Two V-belts run from a snow blower's engine down into its frame. This cover shuts off the left half of them, and of the opening they pass through. Heights are from the deck's top, x from the machine's middle, y rearwards from the bucket's rear plate.

- Opening: x 0 to 140, y 0 to 99; the deck begins behind it. Up to x 54 a notch in the deck takes the opening back to y 106.
- Drive disc, turning in the opening: 10 mm above the deck, up to x 41. It swings back into the notch as the drive wears, to y 104 at most.
- Belts and pulley at 3,600 rpm: up to 73 mm out at deck level, 142 mm high at the middle, y 13 to 90.
- Engine face at y 111. Its shaft, 106 mm high, and a wire finger pass the cover's rear up to x 45.
- Deck, 3 mm thick: an 8 mm hole at x 70 and an M6 nut at x 120, both at y 119. The engine's foot starts at y 134.
- The chute turns overhead: the cover may be lifted 5 mm at most, then must come off sideways.
- A matching cover meets it at the middle.
- Snow, -20 °C; 20,000 a year.

The cover can't be lifted away, so it has to leave sideways. That settles its shape: a hood that is open at the middle plane and underneath, held by one screw and one peg. The peg is 3 mm long, as deep as the deck, so a lift of just over 3 mm frees it. It stands 50 mm from the screw and stops the hood from turning.

I mould it in polypropylene with 2.5 mm walls, since one tool gives hood, foot and peg together. It must be an impact copolymer made for -20 °C: plain polypropylene turns brittle near 0 °C, and a cracked hood would bare the belts. Front and rear walls lean about 1° for release, and the outer edges are rounded.

The hood is 140 mm wide at the deck to close the frame's opening, then slopes in to a top 154 mm high, clear of the pulley. The rear wall has a notch reaching 54 mm from the middle, through which the shaft and the wire finger pass. It starts at the deck, because the worn drive's disc swings back to y 104 and the wall's inside is at y 103. The foot is 3 mm thick and reaches back over the deck to y 127, short of the engine.

CAD program (CadQuery, mm):

```python
"""Belt guard.

The origin lies on the floor under the auger's shaft, with y to the rear:
the deck's top is at z 316, the bucket's rear plate at y 341.
"""

import cadquery as cq

M6 = 6.6
PLATE = 3
FRAME_X = 140
FRAME_TOP = 316
CRANK_Z = FRAME_TOP + 106
HOOD_SCREWS = [(-106, 460), (120, 460)]
HOOD_PEGS = [(-70, 460), (70, 460)]
PEG_SEAT = 8
DISC_GAP = 54
HOOD_WALL = 2.5


def both(*corners):
    """Half an outline and its mirror image across the y axis."""
    return [*corners, *((-x, z) for x, z in corners[::-1])]


def turned(*profile):
    """A body of revolution about z from (radius, height) corners."""
    return cq.Workplane("XZ").polyline(profile).close().revolve(360, (0, 0, 0), (0, 1, 0))


def hood_form(inset):
    half = [(FRAME_X - inset, FRAME_TOP - inset), (FRAME_X - 3 - inset, 385 - inset / 2), (62 - inset / 2, 470 - inset)]
    side_view = (
        cq.Workplane("YZ")
        .polyline([(342 + inset, 300), (447 - inset, 300), (444 - inset, 480), (345 + inset, 480)])
        .close()
        .extrude(150, both=True)
    )
    return (
        cq.Workplane("XZ", origin=(0, 460, 0))
        .polyline(both(*half))
        .close()
        .extrude(130)
        .edges("|Y")
        .filter(lambda e: e.Center().z > FRAME_TOP + 1)
        .fillet(40 - inset)
        .intersect(side_view)
        .faces("<Y or >Y")
        .edges()
        .filter(lambda e: e.Center().z > FRAME_TOP + 1)
        .fillet(7 - inset)
    )


side = 1

(x, y), peg, r = HOOD_SCREWS[side > 0], HOOD_PEGS[side > 0], PEG_SEAT / 2 - 0.2
peg_place = (*peg, FRAME_TOP)

x0, x1 = peg[0] - side * 8, x + side * 10
flange = (
    cq.Workplane("XY")
    .box(abs(x1 - x0), 24, PLATE, centered=(True, True, False))
    .edges("|Z")
    .fillet(3)
    .translate(((x0 + x1) / 2, y - 4, FRAME_TOP))
)
peg_body = turned((0, -PLATE), (r - 0.6, -PLATE), (r - 0.05, 0.8 - PLATE), (r, 0), (0, 0))
peg_bore = turned((0, -1), (r - 2.1, -1), (r - 2, PLATE), (0, PLATE))

half_space = cq.Workplane("XY").box(149.8, 140, 180).translate((side * 75.1, 400, 390))
disc_gap = (
    cq.Workplane("XZ", origin=(0, 460, 0))
    .polyline(both((DISC_GAP, FRAME_TOP), (DISC_GAP - 4, CRANK_Z + 20)))
    .close()
    .extrude(25)
    .edges("|Y and >Z")
    .fillet(16)
)
screw_hole = cq.Workplane("XY", origin=(x, y, FRAME_TOP)).circle(M6 / 2).extrude(5, both=True)

result = (
    hood_form(0)
    .union(flange)
    .union(peg_body.translate(peg_place))
    .cut(peg_bore.translate(peg_place))
    .cut(hood_form(HOOD_WALL))
    .intersect(half_space)
    .cut(disc_gap)
    .cut(screw_hole)
)
```
